- Needed: 40,000 a year, one for each end of a compressor.
- Keeps fingers from a fan and crank while letting the fan draw air.
- Datum: the rim of the crank barrel, on the shaft's axis.
- Barrel: 121 mm outside, 116 mm inside. A window in each side, 10 mm wide, runs from 13.7 to 19.7 mm behind the rim.
- The barrel's top has a slot 32 mm wide, open at the rim. It runs on through a flat deck on the barrel, whose top is 64 mm above the shaft and whose front is 4.5 mm behind the rim. A cylinder sleeve, 70 mm outside, stands over it, its axis 46 mm behind the rim and its foot 63.5 mm above the shaft. The slot in front of it must be closed.
- Fan: 54 mm radius, outer face 8 mm behind the rim. The 12 mm shaft ends 4 mm behind it.
- Floor: 64 mm below the axis.
- A 12 mm test finger must stay out; a 100 N push must not bring the guard onto the fan.

Grille, fastening and slot cover can be one moulding, in flame-retardant PC-ABS. The face is 125 mm across, cut flat at 60 mm below the axis to clear the floor.

Five rings of slots, 5.8 mm wide, stop the finger and leave roughly 50 cm² for air. The plate is 2.5 mm thick, and ribs 3 mm deep behind the eight spokes stiffen it against the push. They stand 5 mm clear of the fan; the deflection at 100 N has to be tested.

A spigot centres the guard in the barrel. Two outer arms, 1.7 mm thick, carry barbs that catch the side windows by 0.7 mm, which strains the arms by about 1% as they snap on. Notches in the face let the tool form the barbs' catching faces without slides.

At the top a hood fills the barrel's slot and follows the sleeve with a 2 mm gap.

CAD program (FreeCAD, mm):

```python
"""Fan guard. Origin: the barrel's rim, on the shaft's axis; z points out of the barrel, y up.

RIM_Y and CATCH_Y count from the sleeve's axis, positive into the barrel; DECK_Z is a height above the shaft.
"""

import math

import FreeCAD as App
import Part
from FreeCAD import Vector

DRAFT = 2
SLEEVE_D = 70
DECK_Z = 64
BARREL_R = 60.5
BARREL_WALL = 2.5
RIM_Y = -46
CATCH_Y = -32
GUARD_R, GUARD_T, GUARD_FLAT, GUARD_RIB_H, GUARD_DISC_R, GUARD_RING_R = 62.5, 2.5, 60, 1.5, 13.8, 57.5
SPOKES, SPOKE_W, SLOT_R, SLOT_PITCH, SLOT_W, SLOT_ROWS = 8, 4.2, 18.3, 8.7, 5.8, 5
NOTCH_W, TONGUE_W, HOOD_W, HOOD_T, HOOD_GAP = 9, 38, 30, 1.6, 2
BACK_RIB_W = 1.5
BACK_RIB_H = 3


def revolved(*profile, arc=360):
    """A solid of revolution through (radius, height) points; part of a turn is centred on +x."""
    points = [Vector(radius, 0, height) for radius, height in profile]
    face = Part.Face(Part.makePolygon(points + points[:1]))
    body = face.revolve(Vector(), Vector(0, 0, 1), arc)
    # the seam of a full turn lies on +y, clear of the snap arms
    return body.rotated(Vector(), Vector(0, 0, 1), 90 if arc == 360 else -arc / 2)


def inset(height, taper=DRAFT):
    """How far a drafted wall leans in over its height."""
    return height * math.tan(math.radians(taper))


def drafted_box(length, width, height, taper=DRAFT):
    """A box centred on the z axis that narrows from z = 0; a negative height goes down."""
    x, y, lean = length / 2, width / 2, inset(abs(height), taper)
    box = Part.makeWedge(
        -x, 0, -y, lean - y, lean - x,
        x, abs(height), y, y - lean, x - lean,
    )
    return box.rotated(Vector(), Vector(1, 0, 0), 90 if height > 0 else -90)


def around(shape):
    """One copy of the shape per spoke, the first in place."""
    return [shape.rotated(Vector(), Vector(0, 0, 1), i * 360 / SPOKES) for i in range(SPOKES)]


def slot_outline(row, z, lean=0):
    """The rounded outline of the air slot next to the spoke on +x, drawn in by lean."""
    inner = SLOT_R + row * SLOT_PITCH - SLOT_W / 2 + lean
    outer = SLOT_R + row * SLOT_PITCH + SLOT_W / 2 - lean
    side = SPOKE_W / 2 + lean
    fillet = 2.1 - lean

    def corner(radius, centre_radius):
        """Start, middle and end of a corner's arc, from the slot's curved side to the spoke."""
        y = side + fillet
        centre = Vector(math.sqrt(centre_radius ** 2 - y ** 2), y, 0)
        start = centre * (radius / centre_radius)
        end = Vector(centre.x, side, 0)
        middle = (start - centre) + (end - centre)
        middle = centre + middle * (fillet / middle.Length)
        return [start, middle, end]

    near = corner(inner, inner + fillet) + corner(outer, outer - fillet)[::-1]
    # the other end mirrors this one about the middle of the slot
    pitch = 2 * math.pi / SPOKES
    c, s = math.cos(pitch), math.sin(pitch)
    far = [Vector(p.x * c + p.y * s, p.x * s - p.y * c, 0) for p in reversed(near)]
    middle = Vector(math.cos(pitch / 2), math.sin(pitch / 2), 0)
    curves = [
        Part.Arc(near[0], near[1], near[2]),
        Part.LineSegment(near[2], near[3]),
        Part.Arc(near[3], near[4], near[5]),
        Part.Arc(near[5], middle * outer, far[0]),
        Part.Arc(far[0], far[1], far[2]),
        Part.LineSegment(far[2], far[3]),
        Part.Arc(far[3], far[4], far[5]),
        Part.Arc(far[5], middle * inner, near[0]),
    ]
    return Part.Wire([curve.toShape() for curve in curves]).translated(Vector(0, 0, z))


def tongue_outline(y, z, lean=0):
    """The upper half of the tongue's outline, from y up, with its corners rounded."""
    x, r = TONGUE_W / 2 + 1 - 8, 8 - lean
    top = y + 10 - 8
    d = r * math.sqrt(0.5)
    p = [Vector(px, py, z) for px, py in [
        (x + r, y), (x + r, top), (x + d, top + d), (x, top + r),
        (-x, top + r), (-x - d, top + d), (-x - r, top), (-x - r, y),
    ]]
    curves = [
        Part.LineSegment(p[0], p[1]),
        Part.Arc(p[1], p[2], p[3]),
        Part.LineSegment(p[3], p[4]),
        Part.Arc(p[4], p[5], p[6]),
        Part.LineSegment(p[6], p[7]),
        Part.LineSegment(p[7], p[0]),
    ]
    return Part.Wire([curve.toShape() for curve in curves])


def guard_tongue():
    """The ramp and hood that close the rod's slot up to the sleeve."""
    points = [Vector(-TONGUE_W / 2, y, z) for y, z in [
        (GUARD_FLAT - 0.8, 0), (GUARD_FLAT - 0.8, -1), (DECK_Z - 1, -4.8),
        (DECK_Z, -4.8), (DECK_Z, -4), (GUARD_FLAT, 0),
    ]]
    tongue = Part.Face(Part.makePolygon(points + points[:1])).extrude(Vector(TONGUE_W, 0, 0))
    tongue = tongue.common(Part.Face(tongue_outline(DECK_Z - 10, 0)).extrude(Vector(0, 0, -5)))
    hood = drafted_box(HOOD_W, HOOD_T, -10, taper=0.7)
    hood = hood.translated(Vector(0, DECK_Z - 0.1 - HOOD_T / 2, -4))
    hood = hood.common(Part.makeLoft([
        tongue_outline(DECK_Z - 10.05, -4),
        tongue_outline(DECK_Z - 10.05, -14, inset(10, 0.7)),
    ], True, True))
    sleeve = Part.makeCylinder(SLEEVE_D / 2 + HOOD_GAP, 3, Vector(0, DECK_Z, RIM_Y), Vector(0, -1, 0))
    return tongue.fuse(hood).cut(sleeve)


# plate with flats and notches
lean = inset(GUARD_T)
guard = revolved((0, 0), (GUARD_R, 0), (GUARD_R - lean, GUARD_T), (0, GUARD_T))
guard = guard.common(drafted_box(2 * GUARD_R + 1, 2 * GUARD_FLAT, GUARD_T))
notch = drafted_box(7 + 2 * lean, NOTCH_W + 2 * lean, -GUARD_T)
for x in (-GUARD_R, GUARD_R):
    guard = guard.cut(notch.translated(Vector(x, 0, GUARD_T)))

# ring, spokes and disc on the front
top = GUARD_T + GUARD_RIB_H
lean = inset(GUARD_RIB_H, 10)
guard = guard.fuse(revolved(
    (GUARD_RING_R - 1.1, GUARD_T), (GUARD_RING_R + 1.1, GUARD_T),
    (GUARD_RING_R + 1.1 - lean, top), (GUARD_RING_R - 1.1 + lean, top),
))
spoke = drafted_box(GUARD_RING_R - GUARD_DISC_R + 1, 2, GUARD_RIB_H - 0.3, taper=12)
spoke = spoke.translated(Vector((GUARD_RING_R + GUARD_DISC_R) / 2, 0, GUARD_T))
guard = guard.multiFuse(around(spoke))
guard = guard.fuse(revolved(
    (0, GUARD_T), (GUARD_DISC_R + 0.6, GUARD_T), (GUARD_DISC_R - 0.4, top), (0, top)
))
guard = guard.cut(revolved(
    (0, 0), (GUARD_DISC_R - 1.5, 0), (GUARD_DISC_R - 2.5, GUARD_RIB_H), (0, GUARD_RIB_H)
))

# air slots
slots = []
for row in range(SLOT_ROWS):
    slot = Part.makeLoft(
        [slot_outline(row, GUARD_T), slot_outline(row, 0, inset(GUARD_T, 3))], True, True
    )
    slots += around(slot)
guard = guard.cut(Part.makeCompound(slots))

# ribs behind the spokes, spigot in the barrel and snap arms outside it
rib = drafted_box(GUARD_RING_R - GUARD_DISC_R + 0.5, BACK_RIB_W, -BACK_RIB_H, taper=1)
rib = rib.translated(Vector((GUARD_RING_R + GUARD_DISC_R) / 2 - 0.75, 0, 0))
guard = guard.multiFuse(around(rib))
r, catch = BARREL_R - BARREL_WALL - 0.2, RIM_Y - CATCH_Y
guard = guard.fuse(revolved((r - 1.4, 0), (r - 1.3, -6), (r - 0.7, -6), (r - 0.15, -4.5), (r, 0)))
r = BARREL_R + 0.3
lean = inset(4 - catch, 0.7)
arms = revolved((r, 0), (GUARD_R, 0), (GUARD_R - lean, catch - 4), (r + lean, catch - 4))
arms = arms.common(drafted_box(2 * GUARD_R + 1, NOTCH_W + 6, catch - 4, taper=0.7))
# lead-in across both arms
arms = arms.cut(revolved((0, catch - 4), (r + 0.9, catch - 4), (r - 0.1, catch - 2), (0, catch - 2)))
guard = guard.fuse(arms)
hook = revolved(
    (r + 1, 0), (r - 0.02, 0), (r - 0.18, catch), (r - 1, catch),
    (r - 0.95, catch - 0.8), (r + 0.8, catch - 4), (r + 1, catch - 4),
    arc=7,
)
guard = guard.fuse(hook).fuse(hook.rotated(Vector(), Vector(0, 0, 1), 180))
guard = guard.fuse(guard_tongue())

result = guard.removeSplitter()
Part.show(result)
```
